Belly shell under the front half of a mine robot's body. Datum: centre line, belly level, at the joint with the rear tray; sizes are forward / sideways / up.
- It ends at 210 forward. The body is 150 to each side at the joint and 66 at the front; from 165 forward its underside rises 1 in 3.
- Upper cover: a 2 mm gap for foam, above a rim 15.5 up at the joint and 26.5 at the front.
- Chassis: underside 10 up, M4 screws at 64/±28 and 16/±48.
- Cover posts, M4, end 21 up at 150/±72 and 70/±96.
- An 80 mm square neck passes at 122, with foam round it.
- Cable socket, M16, at 26.
- Chin plate: M3 screws at 178/±36.
- The space ahead of 169 gets wet; the rest is IP54.
- Surfaces must not hold a charge, and light alloy may not be exposed.
- 120 a year.

A shell with this many seats at different heights suits injection moulding. PC-ABS V0 is light and flame-retardant, and conductive paint carries charge away. Walls are 3 thick and lean 1° for release.

Four bosses reach the chassis and take heat-set M4 inserts. Four columns rise to the cover posts; their screws enter from below. The skin slopes there, so the heads seat at two heights above belly level: 9 at 70/±96, which is 3.4 deep, and 11 at 150/±72, which is 2.4 deep. At 150/±72 the skin reaches 10.5 at the seat's edge; a seat at 9 would be only 0.4 deep there, with about two fifths of it missing, and the head would bear on one side. The M4 x 20 screws go 8 into the posts at 70/±96 and 10 at 150/±72; the posts are tapped 12 deep. The neck's opening is 81 square, which leaves 0.5 a side and a flat floor for the foam.

A thin lip stands 6 above the rim inside the cover, so water that gets past the foam does not run straight in. The rear edge stops 2 short of the joint to leave room for its seal.

At 169 a tapered rib forms the lower half of a bulkhead. The floor ahead of it slopes back toward it, so two 3 mm drains sit just in front, at the lowest place. The chin plate's holes lie on the slope, at a slant to the mould's pull, and are drilled afterwards.

CAD program (build123d, mm):

```python
"""Front tray. X runs rearward, so the brief's forward sizes are negative here."""

import math
from functools import cache
from build123d import *

PILLARS = [(x, y) for x in (-84, 84) for y in (-69, 69)]
WALL = 3
FLANK = 0.4
CHIN = 1 / 3
SEAM_RISE = 4.5
SEAM_GAP = 2
LIP_T, LIP_H, LIP_GAP = 1.2, 6, 0.3  # the trays' lip stands inside the covers
LAP = 5
DRAFT = math.tan(math.radians(1))  # the mouldings' walls lean by this
FACET_R = 1.2
NOSE_X, SEAM_X, CHIN_X, REAR_X, HALF = -276, -210, -165, 300, 150
ROOF_Z, RIDGE_X, CORNER_X, ROOF_FALL = 138, 130, 237, 1 / 8
BODY_ROWS = [
    (NOSE_X, HALF + FLANK * NOSE_X, 46, 141, 30, CHIN * (CHIN_X - NOSE_X), 24, 153),
    (SEAM_X, HALF + FLANK * SEAM_X, 22, 138, 54, CHIN * (CHIN_X - SEAM_X), 48, 147),
    (CHIN_X, HALF + FLANK * CHIN_X, 17, 136, 48, 0, 62, 143),
    (0, HALF, 11, 128, 100, 0, 116, ROOF_Z),
    (RIDGE_X, HALF, 13, 127, 102, 0, 116, ROOF_Z),
    (CORNER_X, HALF, 16, 112, 104, 0, 116, ROOF_Z - ROOF_FALL * (CORNER_X - RIDGE_X)),
    (REAR_X + 2, 104, 22, 106, 92, 0, 80, ROOF_Z - ROOF_FALL * (REAR_X + 2 - RIDGE_X)),
]
BULKHEAD_X = -169
BULKHEAD_TIP = 1.4
BULKHEAD_LEAN = 0.01
BULKHEAD_Z = 66
NOSE_DRAINS = [(BULKHEAD_X - 3.5, y) for y in (-46, 46)]
CHIN_SCREWS = [(x, s * y) for x, y in ((-98, 27), (-62, 38), (-14, 36)) for s in (-1, 1)]
FRONT_SCREWS, MIDDLE_SCREWS, END_SCREWS = ([(x, s * y) for x, y in row for s in (-1, 1)]
    for row in (((-150, 72), (-70, 96)), ((11, 121), (100, 121)), ((184, 121), (264, 109), (287.5, 29))))
COLUMN_Z, POST_H, END_POST_H = 21, 100, 80  # screws from below go into spacers that hang from the roof
SCREW_SEATS = (11, 11, 9, 9)  # heights of the heads' seats, in the order of FRONT_SCREWS; the skin rises to 10.5 beside the first two
CHASSIS_Z = 10
TRAY_SCREWS = [(-64, -28), (-64, 28), (-16, -48), (-16, 48)]
HEAD_SOCKET_AT = (-26, 0)
SOCKET_HOLE = 16.4
PILLAR_HOLE = 19
HEAD_X = -122
CROWN = 80
CLEAR = {2: 2.4, 3: 3.4, 4: 4.5, 5: 5.5, 6: 6.6, 8: 9}
X, Y, Z = Vector(1, 0, 0), Vector(0, 1, 0), Vector(0, 0, 1)
HANGING = (Align.CENTER, Align.CENTER, Align.MAX)


def facing(point, normal, x_dir=None):
    """A place at point whose z looks along normal."""
    normal = Vector(normal)
    return Location(Plane(point, x_dir or (Y if abs(normal.X) > 0.99 else X - normal * normal.X), normal))


def outline(points, plane=Plane.XY):
    """A face through points (u, v), each with its corner radius if it has one."""
    turn = sum(a[0] * b[1] - b[0] * a[1] for a, b in zip(points, [*points[1:], points[0]]))
    points = list(points if turn > 0 else points[::-1])
    spots, edges = [], []
    for before, here, after in zip([points[-1], *points], points, [*points[1:], points[0]]):
        p, radius = Vector(here[:2]), here[2] if len(here) > 2 else 0
        back, on = (Vector(before[:2]) - p).normalized(), (Vector(after[:2]) - p).normalized()
        half = math.acos(max(back.dot(on), -1)) / 2
        reach = radius / math.tan(half)
        spots.append((p + back * reach, p + (back + on).normalized() * (radius / math.sin(half) - radius) if radius else None, p + on * reach))
    for (start, middle, end), following in zip(spots, [*spots[1:], spots[0]]):
        if middle is not None:
            edges.append(Edge.make_three_point_arc(start, middle, end))
        if (following[0] - end).length > 1e-6:
            edges.append(Edge.make_line(end, following[0]))
    return plane * Face(Wire(edges))


def mirrored(half):
    """Both sides of an outline that is given for u > 0."""
    return [*half, *[(-p[0], *p[1:]) for p in half[::-1]]]


def inset(points, by):
    """An anticlockwise outline drawn in by that much, with its radii."""
    out = []
    for before, here, after in zip([points[-1], *points], points, [*points[1:], points[0]]):
        a, b = (Z.cross(Vector(q[:2]) - Vector(p[:2])).normalized() for p, q in ((before, here), (here, after)))
        p = Vector(here[:2]) + (a + b) * (by / (1 + a.dot(b)))
        out.append((p.X, p.Y, max(here[2] - by, 1) if len(here) > 2 else 0))
    return out


def blind(diameter, depth):
    """A hole at each location that goes down from it only."""
    Cylinder(diameter / 2, depth, align=HANGING, mode=Mode.SUBTRACT)


def cored(mouth, depth):
    """A hole at each location as a drafted core pin leaves it."""
    Cone(mouth / 2 - depth * DRAFT, mouth / 2, depth, align=HANGING, mode=Mode.SUBTRACT)


def boss(diameter, height, hole=0, depth=0):
    """A moulded boss at each location, with its face there and its root below, and a hole cored for a heat-set insert or a screw."""
    Cone(diameter / 2 + height * DRAFT, diameter / 2, height, align=HANGING)
    if hole:
        blind(hole, depth)


def creases(part, least=25):
    """The edges at which a solid's faces meet at more than so many degrees."""
    normals = {}
    for face in part.faces():
        for edge in face.edges():
            normals.setdefault(edge, []).append(face.normal_at(edge @ 0.5))
    return ShapeList(edge for edge, pair in normals.items() if pair[0].get_angle(pair[-1]) > least)


def oblong(size, radius):
    return mirrored([(size[0] / 2, -size[1] / 2, radius), (size[0] / 2, size[1] / 2, radius)])


def rounded(size, radius, plane=Plane.XY):
    return outline(oblong(size, radius), plane)


CHIN_PLANE = Plane((CHIN_X, 0, 0), (1, 0, -CHIN), (CHIN, 0, 1))
REAR_SEAM = BODY_ROWS[-1][2] + SEAM_RISE


def bulkhead_half(z):
    """Half the bulkhead's thickness at a height: it tapers from roof and floor toward the seam."""
    return BULKHEAD_TIP / 2 + BULKHEAD_LEAN * abs(z - BODY_ROWS[2][2] - SEAM_RISE)


def body_corners(row, wall):
    _, half, low, high, belly, belly_z, roof, roof_z = row
    return inset(mirrored([(belly, belly_z, 6), (half - DRAFT * low, low, 4), (half - DRAFT * high, high, 6), (roof, roof_z, 12)]), wall)


def body_section(row, wall):
    return outline(body_corners(row, wall), Plane.YZ.offset(row[0]))


@cache
def hull(first, last, wall=0):
    """The body's faceted wedge between two rows; with a wall, the room inside it."""
    with BuildPart() as wedge:
        loft([body_section(row, wall) for row in BODY_ROWS[first:last + 1]], ruled=True)
    return wedge.part


@cache
def under_seam(lift=0):
    """All that lies under the seam between covers and belly trays, which runs just above the lower crease."""
    seam = [(row[0], row[2] + SEAM_RISE + lift) for row in BODY_ROWS]
    with BuildPart() as below:
        extrude(outline([*seam, (400, REAR_SEAM + lift), (400, -60), (NOSE_X, -60)], Plane.XZ), HALF + 60, both=True)
    return below.part


CHIN_PLACES = [CHIN_PLANE.location * facing((u, v, 0), -Z) for u, v in CHIN_SCREWS]
INSERT_D, INSERT_L, BOSS_D = 5, 8, 10
FRONT_BOSSES, MIDDLE_BOSSES, END_BOSSES = ([facing((x, y, COLUMN_Z + post), -Z) for x, y in screws]
    for screws, post in ((FRONT_SCREWS, POST_H), (MIDDLE_SCREWS, POST_H), (END_SCREWS, END_POST_H)))


def shell(form, seats, screws, upper):
    """A cover or a tray cut from the body's skin, with level seats, and bosses for the screws that join the two."""
    with BuildPart() as bosses:
        with Locations(*[place if upper else Pos(place.position.X, place.position.Y, COLUMN_Z) for place in screws]):
            boss(BOSS_D if upper else BOSS_D + 1, 30)
            if upper:
                cored(INSERT_D - 0.1, 30)
        add(form(WALL / 2), mode=Mode.INTERSECT)
    with BuildPart() as part:
        add(form(0))
        if seats:
            with Locations(*seats):
                boss(28, 14)
        add(form(WALL), mode=Mode.SUBTRACT)
        add(under_seam(SEAM_GAP * upper), mode=Mode.SUBTRACT if upper else Mode.INTERSECT)
        add(bosses.part)
        if seats:
            with Locations(*[seat * Pos(0, 0, -WALL) for seat in seats]):
                Cone(12, 11.5, 16, align=HANGING, mode=Mode.SUBTRACT)
        if upper:
            with Locations(*[(x, y, 160) for x, y in PILLARS]):
                blind(PILLAR_HOLE, 40)
        else:
            for place, seat in zip(screws, SCREW_SEATS):
                with Locations(facing((place.position.X, place.position.Y, 0), -Z)):
                    cored(8.4, seat)
                    cored(5.3, COLUMN_Z)
    return part.part


def lip(form, start, end):  # along a tray's rim between two stations
    def plan(z):
        back = lambda seam: WALL + LIP_GAP + LIP_T + DRAFT * (seam - z)
        half = [(x, width - DRAFT * (low + SEAM_RISE) - back(low + SEAM_RISE)) for x, width, low, *_ in (BODY_ROWS[1], BODY_ROWS[3], *BODY_ROWS[5:])]
        (x0, y0), (x1, y1), rear = *half[-2:], REAR_X - back(REAR_SEAM)
        half[-1] = (rear, y0 + (y1 - y0) * (rear - x0) / (x1 - x0))
        return outline([*half, *[(x, -y) for x, y in half[::-1]]], Plane.XY.offset(z))
    with BuildPart() as root:
        add(form(WALL / 2))
        add(under_seam(), mode=Mode.INTERSECT)
    with BuildPart() as part:
        add(form(WALL + LIP_GAP))
        add(under_seam(LIP_H), mode=Mode.INTERSECT)
        add(root.part)
        loft([plan(-1), plan(REAR_SEAM + 2 * LIP_H)], ruled=True, mode=Mode.SUBTRACT)
        with Locations(((start + end) / 2, 0, 0)):
            Box(end - start, 400, 400, mode=Mode.INTERSECT)
    return part.part


def front_form(wall=0):
    return hull(1, 3, wall)


def bulkhead(upper):
    heights = (0, BODY_ROWS[2][2] + SEAM_RISE, 160)
    with BuildPart() as rib:
        extrude(outline(mirrored([(bulkhead_half(z), z) for z in heights]), Plane((BULKHEAD_X, 0, 0), X, -Y)), HALF, both=True)
        add(front_form(WALL / 2), mode=Mode.INTERSECT)
        add(under_seam(SEAM_GAP * upper), mode=Mode.SUBTRACT if upper else Mode.INTERSECT)
    return rib.part


def front_shell(seats, upper):
    """The front cover or tray, with its share of the bulkhead, and a gap for the seal where it meets the rear one."""
    with BuildPart() as part:
        add([shell(front_form, seats, FRONT_BOSSES, upper), bulkhead(upper)])
        if upper:
            roots = creases(part.part).filter_by_position(Axis.X, BULKHEAD_X - WALL, BULKHEAD_X + WALL)
            fillet(roots.filter_by(lambda edge: edge.center().Z > BULKHEAD_Z), FACET_R)
        Box(2 * SEAM_GAP, 400, 400, mode=Mode.SUBTRACT)
    return part.part


def front_tray_moulding():
    with BuildPart() as tray:
        add([front_shell([], False), lip(front_form, BULKHEAD_X + LAP, -LAP - 2)])
        with Locations(*[(x, y, CHASSIS_Z) for x, y in TRAY_SCREWS]):
            boss(BOSS_D, CHASSIS_Z - 1, INSERT_D, INSERT_L + 0.2)
        extrude(rounded((CROWN + 1, CROWN + 1), 6, Plane((HEAD_X, 0, 0))), CHASSIS_Z, both=True, mode=Mode.SUBTRACT)
        with Locations(*[facing((x, y, 0), -Z) for x, y in NOSE_DRAINS]):
            cored(3, CHASSIS_Z)
        with Locations((*HEAD_SOCKET_AT, WALL)):
            blind(SOCKET_HOLE, WALL)
    return tray.part


with BuildPart() as tray:
    add(front_tray_moulding())
    with Locations(*CHIN_PLACES[4:]):
        blind(CLEAR[3], WALL + 1)

result = tray.part
```
